- Fixes a power-off brake to a machine and serves as one of its two friction faces. Datum: the machine's face and the shaft's axis, distances to the rear.
- Machine: 80 mm bore, four M6 threads on a 100 mm circle at 45°.
- Ball bearing 20 × 42 × 12 mm, from 3 to 15 mm. The shaft's retaining ring in front of it sweeps 27 mm.
- Friction lining, 44 to 62 mm across, presses at 20 mm with 376 N and up to 4.2 N·m.
- Housing: 100 mm square, face at 15 mm, bore 80 H6. Four M5 screws at (±12, ±44) reach 7 mm past that face; a 4 mm dowel stands at (−45, −12).
- Three spacers seat at 20 mm on a 71 mm circle at 30, 150 and 270°: pilots 5.9 × 2 mm, M4 screws reaching 7.75 mm below that seat.
- Coolant splash. 1,500 a year.

One piece has to locate the machine, bearing, housing, magnet spacers and lining, so I turn it from a C45 plate blank and mill it to 100 mm square. It is 15 mm thick at the rim and 23 mm over both spigots.

The rear spigot is 80 g6 and 5 mm high, and its end is the friction face. Both are ground. The spacers seat on that same plane, so the distance from friction face to magnet depends on the spacers alone. Pressure on the lining's ring is 376 N / 1,499 mm² = 0.25 MPa, which plain C45 takes.

The bearing enters from the rear against a lip with a 36 mm hole, which clears the shaft's ring. A groove at 15 mm takes a bore circlip, and one in the seat's corner takes a rubber ring against creep. The seat's chamfer ends at 43 mm, just inside the lining. The M5 threads are 8.5 mm deep, and the M4 threads end 10.5 mm below the friction face.

The part in CadQuery (millimetres):

```python
"""Output flange. z = 0 is the mounting face."""

import math
import cadquery as cq

SQUARE = 100  # across the flats
CORNER_D = 130
BOLT_CIRCLE = 100  # servo flange IEC 60072 FF100
SPIGOT_D = 80  # the standard's j6 is turned to js7
EDGE = 0.5  # lead-in chamfers
BREAK = 0.4  # on the flange's outline
POINT = 140  # drill point
THREADS = {3: (0.5, 2.5), 4: (0.7, 3.3), 5: (0.8, 4.2), 6: (1, 5), 12: (1.5, 10.5), 16: (1.5, 14.5)}  # pitch, tap drill
FLANGE_T = 15
SPIGOT_H = 3
RELIEF_W, RELIEF_H = 2.4, 1  # groove round the spigot
MOUNT_HOLE = 7
PILOT_D, PILOT_H = 79.99, 5  # 80 g6, centres the housing; its end is the fixed friction face
LIP_D = 36
BEARING_OD = 42
BEARING_W = 12
BEARING_X = 3
O_GROOVE_D, O_GROOVE_W = 44.5, 2
BORE_CLIP_GROOVE = 44.5
BORE_CLIP_SLOT = 1.85
DOWEL_IN = 7
DOWEL_SEAT = 3.98
DOWEL_AT, DOWEL_DRILL = (-45, -12), 3.8
FLANGE_SCREWS = [(x, y) for x in (-12, 12) for y in (-44, 44)]  # M5, from the rear
FLANGE_TAP = (8.5, 11)  # thread depth, drill depth
CARRIER_TAP = (10.5, 13.5)
FRICTION_X = FLANGE_T + PILOT_H
POLE_CIRCLE = 71  # spacers
SPACER_ANGLES = (30, 150, 270)
SPACER_SEAT_D, SPACER_SEAT_H = 6, 2.5


def polar(r, angle):
    return r * math.cos(math.radians(angle)), r * math.sin(math.radians(angle))


MOUNT_HOLES = [polar(BOLT_CIRCLE / 2, a) for a in range(45, 360, 90)]
SPACERS = [polar(POLE_CIRCLE / 2, a) for a in SPACER_ANGLES]


def turned(*points):
    """A solid of revolution about z, through (diameter, z) points."""
    profile = cq.Workplane("XZ").polyline([(d / 2, z) for d, z in points]).close()
    return profile.revolve(360, (0, 0, 0), (0, 1, 0))


def drilled(d, depth, mouth=None, mouth_depth=0):
    """A blind hole down from z = 0, with its drill point; the first part may be tapped or reamed to a larger size."""
    tip = depth + d / 2 / math.tan(math.radians(POINT / 2))
    top = [(mouth, 0), (mouth, -mouth_depth), (d, -mouth_depth)] if mouth else [(d, 0)]
    return turned((0, 0), *top, (d, -depth), (0, -tip))


def tapped(size, depths):
    return drilled(THREADS[size][1], depths[1], size, depths[0])


def placed(tool, points, z):
    """Copies of a tool at the points, at one height."""
    return (
        cq.Workplane("XY", origin=(0, 0, z))
        .pushPoints(points)
        .eachpoint(lambda loc: tool.val().moved(loc), True)
    )


flange = (
    cq.Workplane("XY")
    .rect(SQUARE, SQUARE)
    .extrude(FLANGE_T)
    .intersect(cq.Workplane("XY").circle(CORNER_D / 2).extrude(FLANGE_T))
    .faces("|Z")
    .edges()
    .chamfer(BREAK)
    .union(cq.Workplane("XY").circle(SPIGOT_D / 2).extrude(-SPIGOT_H))
    .union(cq.Workplane("XY").circle(PILOT_D / 2).extrude(FRICTION_X))
    .cut(cq.Workplane("XY").circle(SPIGOT_D / 2 + RELIEF_W).circle(SPIGOT_D / 2).extrude(RELIEF_H))
)

# bearing seat with its lip and two grooves
flange = (
    flange.faces(">Z")
    .workplane(origin=(0, 0, FRICTION_X))
    .cboreHole(LIP_D, BEARING_OD, FRICTION_X - BEARING_X)
)
for z, d, w in ((BEARING_X, O_GROOVE_D, O_GROOVE_W), (BEARING_X + BEARING_W, BORE_CLIP_GROOVE, BORE_CLIP_SLOT)):
    flange = flange.cut(cq.Workplane("XY", origin=(0, 0, z)).circle(d / 2).extrude(w))

spigot_edge = flange.faces("<Z").edges(cq.selectors.RadiusNthSelector(-1))
flange = flange.faces(">Z").edges().add(spigot_edge).chamfer(EDGE)

flange = (
    flange.faces(">Z")
    .workplane(origin=(0, 0, FRICTION_X))
    .pushPoints(MOUNT_HOLES)
    .hole(MOUNT_HOLE)
)

# holes for the housing and the magnet
spacer_seats = (
    cq.Workplane("XY", origin=(0, 0, FRICTION_X))
    .pushPoints(SPACERS)
    .circle(SPACER_SEAT_D / 2)
    .extrude(-SPACER_SEAT_H)
)
flange = (
    flange.cut(placed(tapped(5, FLANGE_TAP), FLANGE_SCREWS, FLANGE_T))
    .cut(placed(drilled(DOWEL_DRILL, DOWEL_IN + 2, DOWEL_SEAT, DOWEL_IN + 0.5), [DOWEL_AT], FLANGE_T))
    .cut(placed(tapped(4, CARRIER_TAP), SPACERS, FRICTION_X))
    .cut(spacer_seats)
)

result = flange
```
